We need the rail that carries one end of a benchtop router's gantry, 600 a year. Measure from the centre of its end face.

- **Ends:** the rail spans 1,000 mm between two folded corner plates. Each plate has three M5 screws into the rail's end, at 0 and 20 mm above and below centre. Three more enter the outer side at the same heights, 13.5 mm from the end. The plate's inside fold radius is 1.5 mm.
- **Wheels:** V wheels, 24 mm across with a 5.3 mm crown and 45° flanks, run above and below the rail on its middle plane. Their axles are 40 mm from centre.
- **Belt:** a toothed belt, 6 x 2.3 mm, lies along the top and must pass under the wheels.
- **Stops:** an M5 stop post sits on the outer side at mid-height, 28.5 mm from each end.

At mid-length the rail takes 90 N down and 25 N sideways. It works indoors in wood dust.

Wheels, belt and side screws all want grooves along the whole length, so I use 20 x 60 V-slot extrusion in 6063-T6, sawn to 1,000 mm. No separate track is needed.

The wheels ride in the 45° mouths of the top and bottom slots and reach 2 mm in. The slot is 6 mm deep. A 2.3 mm belt on its floor has its back 3.7 mm down, which leaves 1.7 mm under the wheels.

Standing on edge, the section has about 149,000 mm⁴, so 90 N sags it 90 x 1,000³ / (48 x 70,000 x 149,000) = 0.18 mm. Sideways it has only about 17,650 mm⁴. There 25 N gives 0.42 mm with free ends, less as the corner plates hold them. That is the rail's weak direction.

The three cores are 20 mm apart, as the end screws are, and are tapped M5, 15 mm deep. The outer edge of each end is broken by 2 mm to make room for the plate's fold. A 1 mm break is too little: the bevel's two edges then lie √(0.5² + 1.5²) = 1.58 mm from the centre of the 1.5 mm fold, so they stand 0.08 mm into it and keep the rail off the plate. At 2 mm they lie on the plate's flats, 0.5 mm beyond the fold.

CAD program (build123d, mm):

```python
"""Side rail. The origin is at mid-length, so the end faces lie at z = -500 and 500; x points up, and +y to the outer side."""

import math
from build123d import *

SIDES = (-1, 1)
CELL = 20
SLOT = [(4.6, 0), (3.1, 1.5), (3.1, 1.8), (5.5, 1.8), (5.5, 3.5), (3, 6)]  # half width and depth, from mouth to floor
VOID = [(8.2, 2.7), (6, 2.7), (2.7, 6)]  # a quarter of the hollow between two cores
PROFILE_R, CORE_D, END_TAP = 1.5, 4.2, 15
END_BREAK = 2  # bevel on the outer end edges; it clears the 1.5 mm inside fold of the corner plates
FRAME = 1000


def outline(corners, radius=0, holes=(), keep=0):
    """A polygon with rounded corners (but for the first `keep`), less holes given as (diameter, places)."""
    with BuildSketch() as sketch:
        turn = sum(a[0] * b[1] - a[1] * b[0] for a, b in zip(corners, [*corners[1:], corners[0]]))
        Polygon(*(corners if turn > 0 else corners[::-1]), align=None)
        if radius:
            fillet([v for v in sketch.vertices() if all(math.dist((v.X, v.Y), c) > 0.01 for c in corners[:keep])], radius)
        for d, places in holes:
            with Locations(*places):
                Circle(d / 2, mode=Mode.SUBTRACT)
    return sketch.sketch


def both_halves(half):
    return [*half, *[(-x, y) for x, y in half[::-1]]]


def cores(cells):
    return [((k - (cells - 1) / 2) * CELL, 0) for k in range(cells)]


def profile_section(cells):
    slot = outline(both_halves([(w, CELL / 2 - depth) for w, depth in SLOT]))
    void = outline(both_halves([(y, -x) for x, y in VOID] + [(y, x) for x, y in VOID[::-1]]))
    with BuildSketch() as section:
        RectangleRounded(cells * CELL, CELL, PROFILE_R)
        with Locations(*cores(cells)):
            Circle(CORE_D / 2, mode=Mode.SUBTRACT)
        for places, turn in ((cores(cells), 0), (cores(cells), 180), (cores(cells)[:1], 90), (cores(cells)[-1:], -90)):
            with Locations(*places):
                add(slot, rotation=turn, mode=Mode.SUBTRACT)
        for place in cores(cells - 1):
            with Locations(place):
                add(void, mode=Mode.SUBTRACT)
    return section.sketch


cells = 3
length = FRAME
tapped = cores(3)
broken = True

with BuildPart() as bar:
    extrude(Plane.XY.offset(-length / 2) * profile_section(cells), amount=length)
    for s in SIDES:
        if tapped:
            with Locations(*[(x, y, s * (length - END_TAP) / 2) for x, y in tapped]):
                Cylinder(2.5, END_TAP, mode=Mode.SUBTRACT)
        if broken:
            with Locations((0, CELL / 2, s * length / 2)):
                Box(cells * CELL, END_BREAK * math.sqrt(2), END_BREAK * math.sqrt(2), rotation=(45, 0, 0), mode=Mode.SUBTRACT)

result = bar.part
```
